The gripper of a sprue picker hangs from a slotted aluminium bar. This part connects the two and slides along the bar when the setter moves the gripper.

- Datum: the gripper's vertical axis and its flat top, 24 mm from front to rear and 28 mm across.
- The top has four M3 threads, 7 mm to front and rear and 11 mm to each side.
- The bar runs crosswise, 20 mm square. Its underside is 14 mm above the gripper's top and its front face 16 mm in front of the axis. M4 sliding nuts sit in that face, 24 mm above the gripper's top.
- It must not twist on the bar when the jaws touch something. Their tips reach 146 mm below the gripper's top.
- Load: 130 N down along the axis, when the lowered arm stops.
- Oil mist, room temperature; 400 a year.

The bar's front face and the gripper's top stand square to each other, so one bent plate joins them: S235, 4.76 mm thick, laser-cut and blackened.

The load hangs 18.4 mm from the middle of the upright leg, which makes 130 × 18.4 = 2.4 N m in the bend. At 30 mm width that is 21 MPa, and S235 yields at 235, so the arm's stop won't open the angle. A hard knock against the mould can: the bend yields at 26.6 N m, and the jaw tips are 157 mm below its upper end, so 26.6 / 0.157 = 170 N on them from front or rear is enough. After such a knock the setter checks the angle with a square and replaces a bent holder.

The leg widens to 40 mm at the bar and takes two M4 screws 26 mm apart, which keep it from twisting. The inside radius of 6.2 mm ends 3 mm below the bar, so the bend doesn't foul it.

The gripper's front pair of holes starts only about 1 mm from the bend. Cut in the flat they would be drawn out of shape, so they are drilled after bending. The front M3 heads lie in the 9 mm gap under the bar, where no key reaches: the holder goes on the gripper first, then on the bar.

CAD program (build123d, mm):

```python
"""Gripper holder. Z runs up the gripper's axis, with the gripper's top at z = -250; the front is toward -X."""

from build123d import *

X, Y, Z = Vector(1, 0, 0), Vector(0, 1, 0), Vector(0, 0, 1)
ADD = Mode.ADD
CUT = Mode.SUBTRACT
BOTH = (-1, 1)


def seats(out, points):
    """The places of screws, nuts or holes: each on its face, with Z along out."""
    return [Plane(origin=p, z_dir=out).location for p in points]


CLEAR = {3: 3.4, 4: 4.5, 5: 5.5, 6: 6.6, 8: 9, 10: 11}
PLATE_5 = 4.76
TOOL_CLAMP_Z = (-216, -195)
BAR = 20
BAR_X = -6
BAR_Z = TOOL_CLAMP_Z[0] - BAR / 2
HOLDER_SCREWS = seats(-X, [(BAR_X - BAR / 2 - PLATE_5, y, BAR_Z) for y in (-9, 17)])
GRIPPER = Pos(0, 0, -250)
GRIPPER_HALF = 12
GRIPPER_SIDE = 14
GRIPPER_SCREWS = seats(Z, [(i * 7, j * 11, PLATE_5) for i in BOTH for j in BOTH])
PLANES = {"x": lambda at: Plane.YZ.offset(at), "y": lambda at: Plane.XZ.offset(-at), "z": lambda at: Plane.XY.offset(at)}
WAYS = {"x": X, "y": Y, "z": Z}


def outline(corners, plane=Plane.XY):
    """A sketch through corners (u, v), or (u, v, radius) where they are rounded."""
    clockwise = sum(a[0] * b[1] - a[1] * b[0] for a, b in zip(corners, [*corners[1:], corners[0]])) < 0
    with BuildSketch(plane) as sketch:
        Polygon(*[c[:2] for c in corners[::-1 if clockwise else 1]], align=None)
        for u, v, *radius in corners:
            if any(radius):
                fillet(sketch.vertices().sort_by_distance((u, v, 0))[0], radius[0])
    return sketch.sketch


def about(half, middle=0):
    return middle - half, middle + half


def slab(corners, axis, span, mode=ADD):
    """An outline, drawn on the other two axes, extruded over a span of this one."""
    extrude(outline(corners, PLANES[axis](span[0])), span[1] - span[0], dir=WAYS[axis], mode=mode)


def peg(places, d, span, mode=ADD):
    """A cylinder on each place, over a span of its Z."""
    with Locations(*[at * Pos(0, 0, sum(span) / 2) for at in places]):
        Cylinder(d / 2, abs(span[1] - span[0]), mode=mode)


def drill(places, d, depth, start=0):
    peg(places, d, (-start - depth, -start), CUT)


def strip(points, thickness, radius):
    """The corners of bent sheet whose middle runs through these points."""
    points = [Vector(p) for p in points]
    ways = [(b - a).normalized() for a, b in zip(points, points[1:])]
    lefts = [Vector(-w.Y, w.X) for w in ways]
    mitres = [lefts[0], *((a + b) / (1 + a.dot(b)) for a, b in zip(lefts, lefts[1:])), lefts[-1]]
    turns = [0, *(a.cross(b).Z for a, b in zip(ways, ways[1:])), 0]
    side = lambda s: [((q := p + m * (s * thickness / 2)).X, q.Y, turn and radius + thickness * (turn * s < 0)) for p, m, turn in zip(points, mitres, turns)]
    return side(1) + side(-1)[::-1]


t, top, half = PLATE_5, GRIPPER.position.Z, GRIPPER_SIDE + 1
leg = BAR_X - BAR / 2 - t / 2
ys = [at.position.Y for at in HOLDER_SCREWS]
with BuildPart() as holder:
    slab(strip([(leg, BAR_Z), (leg, top + t / 2), (GRIPPER_HALF + 1, top + t / 2)], t, 6.2), "y", about(half))
    slab([(-half, top + 12), (half, top + 12), (ys[1] + 7, BAR_Z - 7, 4), (ys[1] + 7, BAR_Z + 7, 5), (ys[0] - 7, BAR_Z + 7, 5), (ys[0] - 7, BAR_Z - 7)],
         "x", about(t / 2, leg))
    drill(HOLDER_SCREWS, CLEAR[4], t)
    drill([GRIPPER * at for at in GRIPPER_SCREWS], CLEAR[3], t)

result = holder.part
```
